Lower half of a slide-in battery pack for a toy quadcopter, 100,000 a year. Datum: centre plane, the pack's nose y = 0, its underside z = 0.

The craft's tunnel is 28.2 wide and 12.7 high, and ends about y 77; behind that a thumb pulls the pack. The tunnel's floor has vent slots, 8 long across the craft and 1.2 wide, centred at x ±6.5 and y 5.3, 8.8, 12.3 and 15.8. The lid joins you at z 11.45; pack length is 87.3.

Inside go:
- a pouch cell 25 x 67 x 9.5 from y 18.75, which may swell 10% in thickness, with a 2 mm foam pad ahead of it
- a charge board 24.6 x 14 x 0.8, centred at y 8.4, underside z 4.3. It gets warm.
- on the board, a USB-C inlet (opening 9.2 x 3.4) facing +x at y 8.4, and a power socket 9 wide and 4.6 high at x −3, facing the nose
- leads at z 9.25: 1.8 mm at x −7.6 and 0.2, 1 mm at x 4.3

Pushing the pack home puts up to 20 N rearward on the socket.

The cell sets the depth: 9.5 mm and 10% of swelling need 10.45, and a 0.95 mm floor under an 11.45 mm rim leaves 10.5. The sides are 1 mm, which makes the pack 27.8 mm wide, 0.2 mm clear on each side of the tunnel. It is an ABS moulding, and its core forms the inside and both connector notches, which are open at the top.

A 1 mm bulkhead parts the warm charger from the cell and stops the board when the plug pushes it. If only the floor held it, 20 N × 3.75 mm on a 24.6 mm width would give 18 MPa, under half of ABS's yield. Notches in its top pass the leads. Four ledges carry the board at its height.

Four slots in the floor vent the charger. The nose is chamfered at its sides and lower edge, so it finds the tunnel. Two ridges under the tail, behind the tunnel, give the thumb a grip.

The model, in build123d:

```python
"""Battery tray, drawn where it stands in the craft: the pack's nose is at y -32.3 and its underside at z 5.3."""

import math
from functools import cache
from build123d import *

WALL = 1.2
DRAFT = 1
PLAY = 0.2  # between mouldings that move on each other
DECK_Z = 17.9
BELLY_Z = 4
PACK_X, PACK_Y, PACK_Z = 13.9, (-32.3, 55), (BELLY_Z + WALL + PLAY / 2, DECK_Z - PLAY)
PACK_WALL, PACK_SKIN, PACK_NOSE, PACK_EDGE = 1, 0.95, 1.2, 0.6  # floor and lid leave the cell 10% to swell; the nose is chamfered all round
PACK_VENT, PACK_VENT_XS = (1.2, 7), (-8, -5, 5, 8)
CHARGE_BOARD, CHARGE_BOARD_Y, CHARGE_BOARD_Z = (24.6, 14, 0.8), -23.9, 9.6
USB_OPENING = (9.2, 3.4)  # USB-C receptacle
SOCKET, SOCKET_X = (9, 6, 4.6), -3
CELL_PADS = [(-7.6, 4), (0.2, 4)]
THERMISTOR_PAD = (4.3, 5)
BATTERY_LEAD_D = 1.8


def slope(degrees):
    return math.tan(math.radians(degrees))


def both_sides(half):
    return half + [(-x, y) for x, y in reversed(half)]


def oblong(x0, x1, y0, y1):
    return [(x1, y0), (x1, y1), (x0, y1), (x0, y0)]


def inward(points, by):
    """An anticlockwise polygon with its sides moved in: by one distance, or by one for each side."""
    by = by if isinstance(by, (list, tuple)) else [by] * len(points)
    lines = []
    for (x0, y0), (x1, y1), step in zip(points, points[1:] + points[:1], by):
        length = math.hypot(x1 - x0, y1 - y0)
        a, b = (y0 - y1) / length, (x1 - x0) / length
        lines.append((a, b, a * x0 + b * y0 + step))
    return [((c0 * b1 - c1 * b0) / (a0 * b1 - a1 * b0), (a0 * c1 - a1 * c0) / (a0 * b1 - a1 * b0)) for (a0, b0, c0), (a1, b1, c1) in zip(lines[-1:] + lines, lines)]


def stacked(*levels):
    """A faceted solid through polygons with parallel sides, each given as (z, points)."""
    rings = [[(x, y, z) for x, y in points] for z, points in levels]
    facets = [(low[k - 1], low[k], high[k], high[k - 1]) for low, high in zip(rings, rings[1:]) for k in range(len(low))]
    return Solid(Shell([Face(Wire.make_polygon(corners)) for corners in (rings[0], rings[-1], *facets)]))


def leaning(points, at, z0, z1, leans=DRAFT, inset=0):
    """A prism from z0 to z1 that has the given outline at the height `at`; positive leans narrow it upward."""
    leans = leans if isinstance(leans, list) else [leans] * len(points)
    return stacked(*[(z, inward(points, [inset / math.cos(math.radians(a)) + (z - at) * slope(a) for a in leans])) for z in (z0, z1)])


def rib(x0, x1, y0, y1, tip, root, draft=0.6):
    """A rib or pocket along z, of the given size at its tip and wider toward its root."""
    return leaning(oblong(min(x0, x1), max(x0, x1), min(y0, y1), max(y0, y1)), tip, min(tip, root), max(tip, root), draft if tip > root else -draft)


def across(profile, x0, x1):
    """A side profile (y, z), drawn out from x0 to x1."""
    with BuildPart() as solid:
        with BuildSketch(Plane.YZ.offset(x0)):
            Polygon(*profile, align=None)
        extrude(amount=x1 - x0, dir=(1, 0, 0))
    return solid.part


SOCKET_Z = CHARGE_BOARD_Z + CHARGE_BOARD[2]
PACK_FLOOR_Z, PACK_RIM_Z = PACK_Z[0] + PACK_SKIN, PACK_Z[1] - PACK_SKIN
BULKHEAD_Y = CHARGE_BOARD_Y + CHARGE_BOARD[1] / 2 + PLAY
CELL_LEAD_Z = PACK_RIM_Z - 2.2


def pack_plan(inset=0):
    front, rear = PACK_Y
    return inward(both_sides([(PACK_X - PACK_NOSE, front), (PACK_X, front + 1.5 * PACK_NOSE), (PACK_X, rear)]), inset)


def pack_body(inset, bottom, top):
    return leaning(pack_plan(), PACK_RIM_Z, bottom, top, -0.6, inset)


def nose_chamfer(z, way):
    """The lead-in on the lower (-1) or upper (1) edge of the pack's nose."""
    front, run = PACK_Y[0], 2 * PACK_EDGE
    return across([(front - run, z - 2 * way * PACK_EDGE), (front + 2 * run, z + way * PACK_EDGE), (front - run, z + way * PACK_EDGE)], -20, 20)


def pack_vents(z):
    """Slots under the charger, cut upward from z."""
    with BuildPart() as vents:
        with BuildSketch(Plane.XY.offset(z)):
            with Locations([(x, CHARGE_BOARD_Y) for x in PACK_VENT_XS]):
                SlotOverall(*PACK_VENT[::-1], rotation=90)
        extrude(amount=PACK_SKIN)
    return vents.part


def pack_notches():
    """Openings for the USB-C receptacle and the blade socket; the lid closes them above."""
    usb, socket, foot = USB_OPENING[0] / 2, SOCKET[0] / 2 + 0.1, SOCKET_Z - 0.1
    return [rib(PACK_X - PACK_WALL - 0.2, PACK_X + 1, CHARGE_BOARD_Y - usb, CHARGE_BOARD_Y + usb, foot, PACK_Z[1], 3.5),
            rib(SOCKET_X - socket, SOCKET_X + socket, PACK_Y[0] - 1, PACK_Y[0] + PACK_WALL + 0.2, foot, PACK_Z[1], 3.5)]


@cache
def make_battery_tray():
    floor, front = PACK_FLOOR_Z, PACK_Y[0]
    with BuildPart() as tray:
        add(pack_body(0, PACK_Z[0], PACK_RIM_Z))
        add(nose_chamfer(PACK_Z[0], -1), mode=Mode.SUBTRACT)
        for back in (2, 4.5):  # ridges for the thumb, behind the hull
            add(rib(-8, 8, PACK_Y[1] - back - 0.3, PACK_Y[1] - back + 0.3, PACK_Z[0] - 0.5, PACK_Z[0] + 0.1, 15))
        add(pack_body(PACK_WALL, floor, PACK_RIM_Z + 1), mode=Mode.SUBTRACT)
        for side in (1, -1):  # ledges under the charge board
            add(rib(side * 10.6, side * (PACK_X - 1), front + 0.7, front + 3, CHARGE_BOARD_Z, floor - 0.2))
            add(rib(side * 11.2, side * (PACK_X - 0.5), CHARGE_BOARD_Y + 5.5, CHARGE_BOARD_Y + 7.5, CHARGE_BOARD_Z, floor - 0.3))
        add(rib(0.5 - PACK_X, PACK_X - 0.5, BULKHEAD_Y, BULKHEAD_Y + PACK_WALL, PACK_RIM_Z - 0.1, floor - 0.3, 0.5))  # it takes the plug's push, and walls the charger off from the cell
        for (x, _), d in (*[(pad, BATTERY_LEAD_D) for pad in CELL_PADS], (THERMISTOR_PAD, 1)):
            add(rib(x - d / 2 - 0.1, x + d / 2 + 0.1, BULKHEAD_Y - 0.5, BULKHEAD_Y + 1.5, CELL_LEAD_Z - d / 2 - 0.1, PACK_RIM_Z, 3), mode=Mode.SUBTRACT)
        add([*pack_notches(), pack_vents(PACK_Z[0])], mode=Mode.SUBTRACT)
    return tray.part


result = make_battery_tray()
```
